This wheel turns a small robot's track round at the tail. Two are needed a year. Measure along the axle from the wheel's inner face.

- Axle journal: 4 mm thick, 13.3 mm long, starting 0.15 mm inside that face. An 8 mm washer, 0.8 mm thick, and a screw head 2.1 mm high close its end.
- The track is 45 mm wide, and its middle runs 10 mm out from the inner face. The track closes when its inside runs at 21 mm radius.
- Two rows of guide teeth stand inward from the track to 15 mm radius. The gap between the rows is 12.5 mm, and its middle lies 5 mm out from the inner face, not at the track's middle. Each row is 2 mm thick.
- Load: 110 N at the middle of that gap if the track jams.
- Slow running in dry rooms, without lubrication.

The guide teeth decide the section. The rim is 10 mm wide, which leaves 1.25 mm to each row. Its edges are chamfered by 0.6 mm.

The journal is longer than the rim is wide, so the hub has to pass under the outer row. It leaves the rim's face at 13 mm radius and narrows to 6 mm at its end, which keeps it at least 2 mm inside the tips of the teeth.

The bore is 4.2 mm and bears over 13 mm: 110 N / (4 x 13 mm²) = 2.1 MPa, low enough for plain ABS at this speed. Beyond it an 8.5 mm well, 5 mm deep, sinks the washer and screw head.

For two wheels a year I print them, inner face down. The bore then stands upright and the cone needs no support. The bore is drilled to size. Six 5 mm holes go through the wheel at 16 mm radius.

The model, in build123d:

```python
"""Idler."""

from build123d import *

UP = (Align.CENTER, Align.CENTER, Align.MIN)
DOWN = (Align.CENTER, Align.CENTER, Align.MAX)
FLIP = Rot(180, 0, 0)


def lead_ins(places, diameter, size=0.3):
    """Chamfers the mouths of holes in the part being built. Z of each place points out of its hole."""
    with Locations(places):
        Cone(diameter / 2 - 0.1, diameter / 2 + size, size + 0.1, align=DOWN, mode=Mode.SUBTRACT)


def turned(profile):
    """The half section of a round piece about Z, from (radius, z) corners."""
    with BuildSketch(Plane.XZ) as section:
        Polygon(*profile, align=None)
    return section.sketch


SCREW_WELL = 8.5
HUB_D = 12
PLAIN_BORE = 4.2
IDLER_R = 21
IDLER_W = 10
IDLER_L = 18
IDLER_JOURNAL = 13

with BuildPart() as idler:
    revolve(turned([(PLAIN_BORE / 2, 0), (IDLER_R - 0.6, 0), (IDLER_R, 0.6), (IDLER_R, IDLER_W - 0.6), (IDLER_R - 0.6, IDLER_W), (13, IDLER_W),
                    (HUB_D / 2, IDLER_L), (SCREW_WELL / 2, IDLER_L), (SCREW_WELL / 2, IDLER_JOURNAL), (PLAIN_BORE / 2, IDLER_JOURNAL)]), Axis.Z)
    with PolarLocations(16, 6):
        Cylinder(2.5, IDLER_W, align=UP, mode=Mode.SUBTRACT)
    lead_ins(FLIP, PLAIN_BORE)

result = idler.part
```
